Where twelve motor wires come up through a multicopter's deck, something must hold their two plugs and take any pull off the contacts. With x and y from the middle between the craft's rotors, and z from the deck's top face, the wires rise as a bundle 8 x 6 mm at x -4.8, y -41.7, through a grommet whose lip stands 1 mm high and reaches in to y -34.5. The plugs, 16 x 11 mm and 9 high, stand at x ±9, y -41 with their undersides at z 21, and their sockets are pushed on from above by hand. Wires leave each plug downward over 12 mm of its width. The deck offers holes for 2.2 mm tapping screws from below at x ±12, y -30.5. The canopy's inside lies at y -47.6, and circuit boards begin at y -23. We build 240 of these stands a year.

Pushing the sockets on presses straight down, so each plug rests on a 2 mm ledge, slotted for its wires and open toward the canopy. Walls 8 mm high locate the plugs, which are glued in.

An upright 2.5 mm thick carries the ledge behind the wires. It starts 1.5 mm above the deck, clear of the grommet's lip. Its foot is 7 mm deep and 8 high, and sits inboard of the grommet, where the two screws come up.

Under the ledge a bar 5 mm wide reaches out to the bundle. A slot behind it passes a 2.5 mm cable tie, which draws the wires onto the bar, so a tug ends there and not in the contacts.

Ledge, pockets and tie slot point in three directions. Printing them in PA12 powder needs no tool, and the nylon insulates.

CAD program (build123d, mm):

```python
"""Loom stand. Stands beside a deck window. It holds the plugs of one side's two looms, and their tie beneath. The deck's top face lies at z = 44."""

from collections import namedtuple
from build123d import *

PITCH = {2: 0.4, 2.5: 0.45, 3: 0.5, 4: 0.7}  # metric coarse threads
PILOT = {2.2: 1.7, 2.9: 2.3}  # for tapping screws in nylon
LEAD_IN = 0.4
WAY_Y = -4.8
TIE_LOOP = 8.2
TIE_STRAP = (2.5, 1)
TIE_BAR = (5, 2)
LOOM_PLUG = (16, 11, 9)
LOOM_POLES = 5
LOOM_PLUG_AT = (9, -41, 65)
LOOM_TIE_Z, STAND_T, STAND_LEDGE, STAND_FOOT, STAND_SCREWS = 49.5, 2.5, 2, ((-34, -27), 8), (12, 30.5)
SHEET = 2
CAGE_Y = 47.5
DECK_Z = 42
CHANNEL_FLOOR = 1.5
GROMMET_LIP = 1
PRINT_PLAY = 0.5
WIRE_D = 2
DECK_TOP = DECK_Z + SHEET
Z = Vector(0, 0, 1)
ON_FLOOR = (Align.CENTER, Align.CENTER, Align.MIN)
Bore = namedtuple("Bore", "at along d depth thread reamed", defaults=(0, False))  # thread: its length, at the major diameter


def drill(bores):
    """Cuts holes into the part that is being built. Past its thread, a tapped hole has the core size; a reamed one has a lead-in."""
    for b in bores:
        with Locations(Plane(b.at, z_dir=b.along)):
            Cylinder(b.d / 2, b.thread or b.depth, align=ON_FLOOR, mode=Mode.SUBTRACT)
            if 0 < b.thread < b.depth:
                Cylinder((b.d - PITCH[b.d]) / 2, b.depth, align=ON_FLOOR, mode=Mode.SUBTRACT)
            if b.reamed:
                Cone(b.d / 2 + LEAD_IN, b.d / 2, LEAD_IN, align=ON_FLOOR, mode=Mode.SUBTRACT)


def block(xs, ys, zs, mode=Mode.ADD):
    with Locations(tuple(sum(v) / 2 for v in (xs, ys, zs))):
        Box(*(abs(v[1] - v[0]) for v in (xs, ys, zs)), mode=mode)


def corners(a, b):
    return [(i * a, j * b) for i in (-1, 1) for j in (-1, 1)]


LOOM_TIE_Y = CHANNEL_FLOOR + 4.3 - CAGE_Y  # the loom's middle, where it leaves the deck's window

(wide, deep, high), (apart, y, z), (foot, foot_high), (bar, thick) = LOOM_PLUG, LOOM_PLUG_AT, STAND_FOOT, TIE_BAR
face, half, loom = y + deep / 2, apart + wide / 2 + 1.5, LOOM_TIE_Y + 1.5 * WIRE_D
across = lambda x, reach: (x - reach, x + reach)
with BuildPart() as part:
    block(across(0, STAND_SCREWS[0] + 3.5), foot, (DECK_TOP, DECK_TOP + foot_high))
    block(across(0, STAND_SCREWS[0] + 3.5), (face, face + STAND_T), (DECK_TOP + GROMMET_LIP + PRINT_PLAY, z))
    block(across(0, half), (y - deep / 2 + 1, face + STAND_T), (z - STAND_LEDGE, z + high - 1))
    for x in (-apart, apart):
        block(across(x, wide / 2 + 0.15), (y - deep, face), (z, z + high), Mode.SUBTRACT)
        block(across(x, LOOM_POLES + WIRE_D), (y - deep, face), (z - STAND_LEDGE, z), Mode.SUBTRACT)
    block(across(WAY_Y, bar / 2), (loom, face), (LOOM_TIE_Z - 3.5, LOOM_TIE_Z + 3.5))
    block(across(WAY_Y, TIE_LOOP), (loom + thick, loom + thick + TIE_STRAP[1] + PRINT_PLAY), [LOOM_TIE_Z + s * (TIE_STRAP[0] + 1) / 2 for s in (-1, 1)], Mode.SUBTRACT)
    drill([Bore((x, y, DECK_TOP), Z, PILOT[2.2], foot_high) for x, y in corners(*STAND_SCREWS) if y < 0])

result = part.part
```
